A mechanical shaft seal needs a flat, square shoulder behind it, and the shaft has none to offer. Measured outward from the face of a ball bearing on a 40 mm shaft, a 1.75 mm circlip lies against the bearing, with lugs reaching 49.5 mm across, and the shaft steps down to 38 mm at 5.85 mm, where the seal's rubber bellows, 54 mm outside, must sit wholly on the smaller diameter. The part turns with the shaft at 3,500 rpm in an oil-wetted room of 70 mm bore and takes only the seal's spring force; 50 a year are wanted.

The circlip cannot back the seal itself: it has a gap and lugs, so it would press the rubber unevenly. A plain ring between them spreads the force.

Its thickness follows from the shaft. From the circlip's face to the step is 5.85 - 1.75 = 4.1 mm, and a ring thinner than that would let the seal run up against the step. At 5 mm it stands 0.9 mm past the step, so the rubber meets only the ring's flat face.

The bore is 40.1 mm, which slides over the shaft and still centres the ring. The outside is 54 mm, the same as the seal. That covers the circlip's lugs and leaves 8 mm to the room's wall.

It is turned from C45 hollow bar, parted off and faced, with 0.5 mm chamfers on the outer edges. Blackening is enough in oil.

The part in build123d (millimetres):

```python
"""Backing ring. z = 0 is the seal's side, 6.75 mm out from the bearing's face, and z points back to the bearing."""

from build123d import *

UP = (0, 0, 1)
FAR = (0, 1, 0)
REAR = (1, 0, 0)
CUT = Mode.SUBTRACT
EDGE = 0.5
OUTBOARD_D = 40
DRIVE_SEAL_D = 54
BACKING_T = 5


def at(origin, way=UP, turn=0):
    """A place whose z points along way, turned about it."""
    across = FAR if abs(way[0]) > 0.5 else REAR
    return Plane(origin, x_dir=across, z_dir=way).location * Rot(0, 0, turn)


def rounds(places, way, d, length, mode=Mode.ADD):
    with Locations(*[at(place, way) for place in places]):
        Cylinder(d / 2, length, align=(Align.CENTER, Align.CENTER, Align.MIN), mode=mode)


def disc(d, z0, z1, mode=Mode.ADD):
    rounds([(0, 0, z0)], UP, d, z1 - z0, mode)


bore = OUTBOARD_D + 0.1
outside = DRIVE_SEAL_D
length = BACKING_T
edge = EDGE

with BuildPart() as part:
    disc(outside, 0, length)
    if edge:
        chamfer(part.edges().filter_by(GeomType.CIRCLE), edge)
    disc(bore, 0, length, CUT)

result = part.part
```
